A cover closes the rear of an IP65 servo motor and carries its two connectors. Measured behind the housing's end, the 48 mm encoder reaches 42.5 mm, and leads loop round it out to radius 39.2 mm. Four M5 screws on a 145 mm circle, at 30, 150, 210 and 330°, hold it over a 1.5 mm rubber gasket on the housing's bare end, which is 139 mm square with stepped corners and has a 133 mm bore. Two 4 mm dowels on a 120 mm circle, at 35 and 215°, stand out 5.5 mm. On top, 69.5 mm above the axis and 23.5 mm back, sit a 40 mm square power connector at x = 20 (24 mm hole, M4 at 32 mm pitch) and a 28 mm encoder connector at x = −26 (16 mm hole, M3 at 22.6 mm). An air duct, 151 mm wide inside, screws on with M4 at x = ±69.5 mm, y = 0, 5.5 mm back, and by two brackets facing rearward at x = ±36.1, y = 36.1, 49.2 mm back. The cover must be earthed through the housing, and the duct through the cover at its side screws. Volume is 3,000 a year.

A thin box with bosses and ribs at this volume is a die casting, in A380 with 1 to 2° of draft outside. Only the feet, the gasket face and the connectors' pad are milled.

Four feet at the screws stand 1.2 mm proud of the gasket face. They stop the gasket's squeeze at 20% and, left bare, earth the cover on the housing. The seats round the duct's side screws are kept free of paint too, and earth the duct.

The box is 90 mm wide with 3.5 mm side walls, so that its top takes both connectors' feet, 80 mm over all. Its depth of 48 mm takes the 40 mm foot of the power connector. A flat band across it, 139 mm wide, brings the sides out to the duct's screws and runs on to 61 mm.

Every outside thread is blind, so no water can follow it. Under the connectors' screws ribs thicken the top from 5 to 8.5 mm. The side walls are 9.7 mm thick at their threads, and bosses back the brackets' screws.

The model, in CadQuery:

```python
"""Rear cover. z = 0 is its gasket face, 1.2 behind the housing's end; +Z points toward the shaft end, +Y up.

Names that end in _Z are measured from the motor's front flange face.
"""

from math import cos, radians, sin, tan
import cadquery as cq

STOCK = 0.6  # left on castings where they are machined
WALL_DRAFT, CORE_DRAFT = 1, 2  # degrees
ROOM_DRAFT, BOSS_DRAFT = 1.4, 3
CLEARANCE_HOLE = {3: 3.4, 4: 4.5, 5: 5.5, 6: 6.6}
PITCH = {3: 0.5, 4: 0.7, 5: 0.8, 6: 1, 10: 1.5}
FLANGE_T = 18
HOUSING_L, HOUSING_HALF = 182.5, 69.5
SIDE_FLAT_HALF = 27.5
CHANNEL = [(65.5, 44, 1.5), (53, 44.5, 1.5), (53, 50, 1), (49, 50.5, 1.5)]  # stepped corner: x, y, radius
COVER_SCREW_PCD, COVER_SCREW_ANGLES = 145, [30, 150, 210, 330]
HOUSING_END_Z = -FLANGE_T - HOUSING_L
DOWEL_R = 60
DOWEL_ANGLES = (35, 215)
GASKET_GAP = 1.2
STOP_X = 58
STOP_Y = 30
STOP_R = 70.5
COVER_Z = HOUSING_END_Z - GASKET_GAP
COVER_L, COVER_BOX_L, COVER_BOX_HALF, COVER_PLATE_T = 61, 48, 45, 8
COVER_WALL, COVER_TOP_WALL, COVER_RIB_W, COVER_RIB_T = 3.5, 5, 7, 9.7
PAD_RIB_H, PAD_THREAD_L, PAD_CORE_L = 8.5, 5.6, 6.7  # ribs under the pad keep the connectors' threads blind
SPACER_SCREW_R, SPACER_BOSS_D, SPACER_BOSS_H, SIDE_THREAD_L = 51, 9, 7.5, 6.2
CONNECTOR_Z, POWER_X, SIGNAL_X = -224, 20, -26
POWER_BASE_W, POWER_SCREW_PITCH, POWER_HOLE_D = 40, 32, 24
SIGNAL_BASE_W, SIGNAL_SCREW_PITCH, SIGNAL_HOLE_D = 28, 22.6, 16
SIDE_SCREW_Z = -206


def polar(r, angle):
    return r * cos(radians(angle)), r * sin(radians(angle))


def lean(depth, angle=CORE_DRAFT):
    """What a drafted wall gains over its depth."""
    return abs(depth) * tan(radians(angle))


def quartered(corners):
    """A whole outline from the corners of its first quarter."""
    half = corners + [(-x, y, r) for x, y, r in corners[::-1]]
    return half + [(-x, -y, r) for x, y, r in half]


def outline(corners):
    """A wire through corners (x, y, radius), on the front of the casting's stock."""
    wire = cq.Wire.makePolygon([cq.Vector(x, y, STOCK) for x, y, _ in corners], close=True)
    for x, y, radius in corners:
        place = cq.Vector(x, y, STOCK)
        corner = min(wire.Vertices(), key=lambda v: (v.Center() - place).Length)
        wire = wire.fillet2D(radius, [corner])
    return wire


def drafted(corners, length, angle):
    """A body that narrows from its outline on the stock's front down to z = -length."""
    depth = length + STOCK
    front = outline(corners)
    back = front.offset2D(-lean(depth, angle), "intersection")[0].translate(cq.Vector(0, 0, -depth))
    return cq.Workplane(obj=cq.Solid.makeLoft([front, back], True))


def blind_holes(plane, size, thread_l, depth, points=((0, 0),)):
    """The room of tapped holes that run from the plane against its normal: thread, core hole and drill point."""
    core = (size - PITCH[size]) / 2
    hole = (
        cq.Workplane("XZ")
        .polyline([(0, 0), (size / 2, 0), (size / 2, -thread_l), (core, -thread_l), (core, -depth), (0, -depth - core * tan(radians(20)))])
        .close()
        .revolve(360, (0, 0, 0), (0, 1, 0))
        .val()
    )
    return cq.Workplane(plane).pushPoints(list(points)).eachpoint(lambda loc: hole.moved(loc), True)


COVER_SCREWS = [polar(COVER_SCREW_PCD / 2, a) for a in COVER_SCREW_ANGLES]
DOWELS = [polar(DOWEL_R, a) for a in DOWEL_ANGLES]
SPACER_ANGLES = (45, 135)
SPACER_SCREWS = [polar(SPACER_SCREW_R, a) for a in SPACER_ANGLES]


def square(pitch):
    return [(x * pitch / 2, y * pitch / 2) for x in (1, -1) for y in (1, -1)]


COVER_PLATE_OUTLINE = quartered([(HOUSING_HALF, SIDE_FLAT_HALF, 4), *CHANNEL, (COVER_BOX_HALF, HOUSING_HALF - 2, 2)])
COVER_ROOM_X, COVER_ROOM_TOP, COVER_ROOM_FLOOR = COVER_BOX_HALF - COVER_WALL, HOUSING_HALF - COVER_TOP_WALL, COVER_WALL + 1 - HOUSING_HALF
COVER_BAND_ROOM = quartered([(HOUSING_HALF - COVER_RIB_T, COVER_RIB_W / 2, 2), (HOUSING_HALF - COVER_WALL - 0.5, COVER_RIB_W / 2, 2), (HOUSING_HALF - COVER_WALL - 0.5, SIDE_FLAT_HALF - COVER_WALL + 1, 3)])
PAD_RIB_EDGES = [POWER_X + POWER_HOLE_D / 2, POWER_X - POWER_HOLE_D / 2, POWER_X - POWER_BASE_W / 2, SIGNAL_X + SIGNAL_BASE_W / 2, SIGNAL_X + SIGNAL_HOLE_D / 2, SIGNAL_X - SIGNAL_HOLE_D / 2]
PAD_RIB_Y = HOUSING_HALF - PAD_RIB_H
COVER_CEILING = [(x, y, 1.5) for k, x in enumerate(PAD_RIB_EDGES) for y in ((COVER_ROOM_TOP, PAD_RIB_Y) if k % 2 else (PAD_RIB_Y, COVER_ROOM_TOP))]
COVER_BOX_ROOM = [(COVER_ROOM_X, PAD_RIB_Y, 2), *COVER_CEILING, (-COVER_ROOM_X, PAD_RIB_Y, 2), (-COVER_ROOM_X, COVER_ROOM_FLOOR, 8), (COVER_ROOM_X, COVER_ROOM_FLOOR, 8)]
COVER_PAD_STOCK = STOCK + lean(COVER_BOX_L, WALL_DRAFT)
COVER_DOWEL_HOLE_D, COVER_DOWEL_DEPTH = 4.2, 5


def on_pad(x):
    """A place on the connectors' pad in the cover's frame: Z up, X toward the shaft end."""
    return cq.Plane(origin=(x, HOUSING_HALF, CONNECTOR_Z - COVER_Z), xDir=(0, 0, 1), normal=(0, 1, 0))


def stop_corners():
    """Four patches that reach from the feet's inner edges out past the cover."""
    c, s = polar(1, COVER_SCREW_ANGLES[0])
    x0, y1 = (STOP_R - STOP_Y * s) / c, (STOP_R - STOP_X * c) / s
    patch = [(x0, STOP_Y), (STOP_X, y1), (STOP_X, HOUSING_HALF), (HOUSING_HALF + 1, HOUSING_HALF), (HOUSING_HALF + 1, STOP_Y)]
    return [[(i * x, j * y) for x, y in patch] for i in (1, -1) for j in (1, -1)]


def cover_casting():
    top = HOUSING_HALF + COVER_PAD_STOCK
    box = [(COVER_BOX_HALF, top, 3), (-COVER_BOX_HALF, top, 3), (-COVER_BOX_HALF, -HOUSING_HALF, 4), (COVER_BOX_HALF, -HOUSING_HALF, 4)]
    band = quartered([(HOUSING_HALF, SIDE_FLAT_HALF + 1, 5)])

    # bosses of the brackets' screws, tied to the wall
    bosses = (
        cq.Workplane("XY", origin=(0, 0, COVER_WALL - COVER_BOX_L))
        .pushPoints([(x + x / abs(x) * 3, y) for x, y in SPACER_SCREWS])
        .slot2D(6 + SPACER_BOSS_D + 1, SPACER_BOSS_D + 1)
        .extrude(SPACER_BOSS_H, taper=BOSS_DRAFT)
    )
    room = (
        drafted(COVER_BOX_ROOM, COVER_BOX_L - COVER_WALL, ROOM_DRAFT)
        .union(drafted(COVER_BAND_ROOM, COVER_L - COVER_WALL, ROOM_DRAFT))
        .cut(bosses)
    )

    feet = cq.Workplane("XY").add(outline(COVER_PLATE_OUTLINE)).toPending().extrude(GASKET_GAP - STOCK)
    return (
        drafted(box, COVER_BOX_L, WALL_DRAFT).faces("<Z").edges().fillet(2)
        .union(drafted(band, COVER_L, WALL_DRAFT).faces("<Z").edges().fillet(3))
        .union(drafted(COVER_PLATE_OUTLINE, COVER_PLATE_T, CORE_DRAFT))
        .cut(room)
        .union(feet)
    )


def make_rear_cover():
    # the gasket's face
    gasket = cq.Workplane("XY").rect(3 * HOUSING_HALF, 3 * HOUSING_HALF).extrude(GASKET_GAP)
    for patch in stop_corners():
        gasket = gasket.cut(cq.Workplane("XY").polyline(patch).close().extrude(GASKET_GAP))
    cover = cover_casting().cut(gasket)

    # the connectors' pad
    cover = cover.cut(cq.Workplane("XZ", origin=(0, HOUSING_HALF, 0)).rect(4 * HOUSING_HALF, 4 * HOUSING_HALF).extrude(-10))

    cover = cover.cut(cq.Workplane("XY").pushPoints(COVER_SCREWS).circle(CLEARANCE_HOLE[5] / 2).extrude(COVER_L + 1, both=True))
    cover = cover.cut(cq.Workplane("XY").pushPoints(DOWELS).circle(COVER_DOWEL_HOLE_D / 2).extrude(-COVER_DOWEL_DEPTH))

    for x, hole, pitch, size in ((POWER_X, POWER_HOLE_D, POWER_SCREW_PITCH, 4), (SIGNAL_X, SIGNAL_HOLE_D, SIGNAL_SCREW_PITCH, 3)):
        cover = cover.cut(cq.Workplane(on_pad(x)).circle(hole / 2).extrude(-PAD_RIB_H - 2))
        cover = cover.cut(blind_holes(on_pad(x), size, PAD_THREAD_L, PAD_CORE_L, square(pitch)))

    for side in (1, -1):
        plane = cq.Plane(origin=(side * HOUSING_HALF, 0, SIDE_SCREW_Z - COVER_Z), xDir=(0, 1, 0), normal=(side, 0, 0))
        cover = cover.cut(blind_holes(plane, 4, SIDE_THREAD_L, SIDE_THREAD_L + 1.2))

    for x, y in SPACER_SCREWS:
        plane = cq.Plane(origin=(x, y, -COVER_BOX_L), xDir=(1, 0, 0), normal=(0, 0, -1))
        cover = cover.cut(blind_holes(plane, 4, SIDE_THREAD_L + 1, SIDE_THREAD_L + 2.2))
    return cover


result = make_rear_cover()
```
